A 529 kg traction battery slides sideways into a tractor on two steel angle rails, and each rail end needs a support that also anchors the plate which stops the battery. Taking the bay's floor plate as zero, the rail's underside lies at 60 mm, and an M12 × 25 bolt comes in horizontally at 30 mm, through a stop plate 10 mm thick and 48 mm wide that lies flat against the rail's end and reaches down to 0.5 mm above the floor. The bolt's axis is 39.5 mm from the back of the rail, whose flat leg is 60 mm wide. Each support carries up to 2.6 kN down as the battery slides over the rail's end; half a g sideways puts 1.3 kN on each stop plate, 109 mm above the floor. The bay gets wet. We need 480 a year.

The support is a short column with one thread in it, so I make it a plain block, laser-cut from 20 mm S235 plate, 48 × 60 mm, and weld it to floor and rail. The welds run along its inner face and its sides only: a bead on the outer face would hold the stop plate off the block.

Thickness follows from the bolt. Through a 10 mm plate, an M12 × 25 reaches 15 mm into the block, 1.25 diameters, and 20 mm keeps its tip inside. The stop plate is pushed outward at 109 mm and pivots on its lower edge, so the bolt sees about 1.3 × 108.5 / 29.5 = 4.8 kN, little for an M12.

The width matches the stop plate, so the plate bears on the block over its full width. The one hole is tapped M12; no other machining is needed. Paint after welding keeps the wet off.

The part in CadQuery (millimetres):

```python
"""Rail foot. y is up, and the bay's floor is at y = 135; x = 0 is the bolt's axis, and z = 20 is the outer face, on which the stop plate lies."""

import cadquery as cq

KEEL_Z = 131
UNDERPLATE_T = 4
CHANNEL = (60, 60, 5, 10)
RAIL_Z = KEEL_Z + UNDERPLATE_T + CHANNEL[1]
RAIL_FOOT = (48, 20)
STOP_BOLT_Z = RAIL_Z - CHANNEL[1] / 2


def make_rail_foot():
    width, t = RAIL_FOOT
    return (
        cq.Workplane("XY", origin=(0, STOP_BOLT_Z, 0))
        .rect(width, CHANNEL[1])
        .circle(12 / 2)
        .extrude(t)
    )


result = make_rail_foot()
```
